A small tracked robot hangs each running gear on three M10 bolts through its hull side. This part stiffens the side at the front bolt.

- The hull side is 4 mm steel sheet, welded to belly and deck. Their inner faces are 224 mm apart.
- Measured from the belly's inner face, the bolt's axis is 144 mm up. The bolt comes from inside; its head is 16 mm across.
- Outside, a 32 mm round standoff bears on the sheet about the same axis.
- At belly level the sloping nose plating begins 48 mm ahead of the bolt.
- Load at full suspension travel: 1,620 N upward, 95 mm outside the hull side, which is a moment of 154 N m.
- The hull is coated after welding. Mud and water stay outside.
- 100 a year.

The moment tries to bend the hull side about a fore-and-aft line. The sheet spans from belly to deck, so the longer part below the bolt takes 154 × 147 / 230 = 98 N m. A 70 mm strip of the 4 mm side alone, less the hole, would see about 620 MPa and yield.

I add a plate 8 mm thick and 70 wide. Across its 11 mm hole it has 59 × 8² / 6 = 629 mm³, so it sees 156 MPa even without the side's help.

It is 214 mm tall and ends 5 mm short of belly and deck. It thus spreads the moment over almost the full height and stays clear of the plating. The hole sits 32 mm above the middle.

S235 welds to the hull without special care and is coated with it. A laser cuts outline and hole in one go, with 4 mm corner radii. Nothing needs machining, since the bolt has 1 mm of play.

The part in build123d (millimetres):

```python
"""Front doubler. x runs aft and y up from the ground: the belly's inner face is at y = 71, and the bolt's axis at (-205, 215)."""

from build123d import *

CLEAR = {2.5: 2.9, 3: 3.4, 4: 4.5, 5: 5.5, 6: 6.6, 8: 9, 10: 11}
DECK_Z = 298
FLOOR_Z = 68
DOUBLER = (70, 214, 8)  # takes a running gear's moment into belly and deck
IDLER = (-355, 215)
STAYS = [(-205, IDLER[1]), (245, 232), (267, 200)]
DOUBLERS = {"Front doubler": STAYS[:1], "Rear doubler": STAYS[1:]}
name = "Front doubler"

stays = DOUBLERS[name]
with BuildPart() as doubler:
    with BuildSketch():
        with Locations(((stays[0][0] + stays[-1][0]) / 2, (FLOOR_Z + DECK_Z) / 2)):
            RectangleRounded(*DOUBLER[:2], 4)
        with Locations(*stays):
            Circle(CLEAR[10] / 2, mode=Mode.SUBTRACT)
    extrude(amount=DOUBLER[2] / 2, both=True)

result = doubler.part
```
